- Closes the cup under a drone's motor, which holds the speed controller, and carries a spray nozzle.
- Datum: centre of the cup's rim, x outward along the arm.
- The cup's underside is 88 mm across; a motor guard outside it limits the cover to that diameter.
- Three M3 threads in the rim, at (37, 0) and (-21, ±30.5).
- A 20 mm round stem hangs from the cover's centre on an M8 screw put in from inside. The nozzle's tip is 147 mm below the cover.
- Crops may knock that tip sideways with 20 N.
- Spray and condensation must drain.
- 1200 a year.

The nozzle turns this lid into a bracket: 20 N at 147 mm puts 2.9 N m into its floor. I mould it in PA6-GF30, and 1200 a year pay for the tool.

Walls are 2 mm with 2 degrees of draft. A raised pad thickens the centre of the floor to 3 mm under the M8 screw. If half the moment crosses a strip as wide as the stem, the stress is 1470/30 = 49 MPa, which the filled nylon bears.

The cover is 18 mm deep, but its M3 screws needn't be long. Three bosses rise from floor to rim, each tied to the wall beside it, with wells that seat the heads 2 mm below the rim. Short M3 x 8 screws then clamp solid plastic against the cup. A 3 mm hole in the floor drains it.

The part in build123d (millimetres):

```python
"""Pod cover."""

import math
from build123d import *

POD_R = 44
COVER_SCREWS = [(37, 0), (-21, 30.5), (-21, -30.5)]
COVER_H, COVER_WALL, COVER_DRAFT, COVER_DRAIN = 18, 2, 2, (-32, 0)
STUD_D = 8
CLEAR = {3: 3.4, 4: 4.5, 5: 5.5, 6: 6.6, 8: 9}
UP, DOWN = (Align.CENTER, Align.CENTER, Align.MIN), (Align.CENTER, Align.CENTER, Align.MAX)


def tan(degrees):
    return math.tan(math.radians(degrees))


def outline(corners, inset=0.0):
    """A face from corners (x, y, radius), given counter-clockwise, with every side moved inward by inset."""
    points = [Vector(c[0], c[1]) for c in corners]
    edges, ends = [], []
    for k, point in enumerate(points):
        a, b = (point - points[k - 1]).normalized(), (points[(k + 1) % len(points)] - point).normalized()
        turn = math.atan2(a.cross(b).Z, a.dot(b))
        inward = Vector(-(a + b).Y, (a + b).X).normalized()
        point = point + inward * inset / math.cos(turn / 2)
        radius = corners[k][2] - math.copysign(1, turn) * inset if len(corners[k]) > 2 else 0
        reach = max(radius, 0) * math.tan(abs(turn) / 2)
        ends.append((point - a * reach, point + inward * math.copysign(radius, turn) * (1 / math.cos(turn / 2) - 1), point + b * reach))
    for (start, middle, end), (following, _, _) in zip(ends, ends[1:] + ends[:1]):
        if (end - start).length > 1e-6:
            edges.append(Edge.make_three_point_arc(start, middle, end))
        if (following - end).length > 1e-6:
            edges.append(Edge.make_line(end, following))
    return Face(Wire(edges))


def oblong(x0, y0, x1, y1, radius, inset=0.0):
    return outline([(x0, y0, radius), (x1, y0, radius), (x1, y1, radius), (x0, y1, radius)], inset)


def drafted(face, z0, z1, grow0, grow1):
    """A solid between two heights from an outline that grows from one to the other."""
    return Solid.make_loft([(Pos(Z=z) * face(grow)).outer_wire() for z, grow in ((z0, grow0), (z1, grow1))], ruled=True)


def turned(*profile):
    """A solid of revolution about z from its corners (radius, z)."""
    return Solid.revolve(Face(Wire.make_polygon([(r, 0, z) for r, z in profile])), 360, Axis.Z)


def bore(d, depth, *places):
    """Holes that run down from each place."""
    with Locations(*places):
        Cylinder(d / 2, depth, align=DOWN, mode=Mode.SUBTRACT)


def cover_form(wall=0.0):
    """The pod's cover as a solid, or with wall the room inside it; z from its rim."""
    with BuildPart() as form:
        Cone(POD_R - wall - (COVER_H - wall) * tan(COVER_DRAFT), POD_R - wall, COVER_H - wall, align=DOWN)
        fillet(form.edges().sort_by(Axis.Z)[0], 3 - wall)
    return form.part


def screw_wells(points, top, bottom, reach, web):
    """Bosses that rise from a floor, each tied to the wall beside it, and the wells in them for the screws' heads."""
    boss = [turned((0, bottom), (4.9, bottom), (4.6, top), (0, top)), drafted(lambda grow: oblong(0, -web - grow, reach, web + grow, 0), bottom, top, 0.2, 0)]
    well = turned((0, bottom - 5), (3.4, bottom - 5), (3.1, top - 2), (1.7, top - 2), (1.7, top), (0, top))
    places = [Pos(x, y) * Rot(Z=math.degrees(math.atan2(y, x))) for x, y in points]
    return [place * solid for place in places for solid in boss], [place * well for place in places]


def cover_wells():
    return screw_wells(COVER_SCREWS, 0, 1 - COVER_H, 5.4, 3.2)


bosses, wells = cover_wells()
with BuildPart() as cover:
    add(cover_form())
    add(cover_form(COVER_WALL), mode=Mode.SUBTRACT)
    add(bosses)
    with Locations((0, 0, COVER_WALL - COVER_H)):
        Cone(26, 12, 1, align=UP)
    add(wells, mode=Mode.SUBTRACT)
    bore(CLEAR[STUD_D], COVER_H, (0, 0, 0))
    bore(3, COVER_H, (*COVER_DRAIN, 0))  # drain

result = cover.part
```
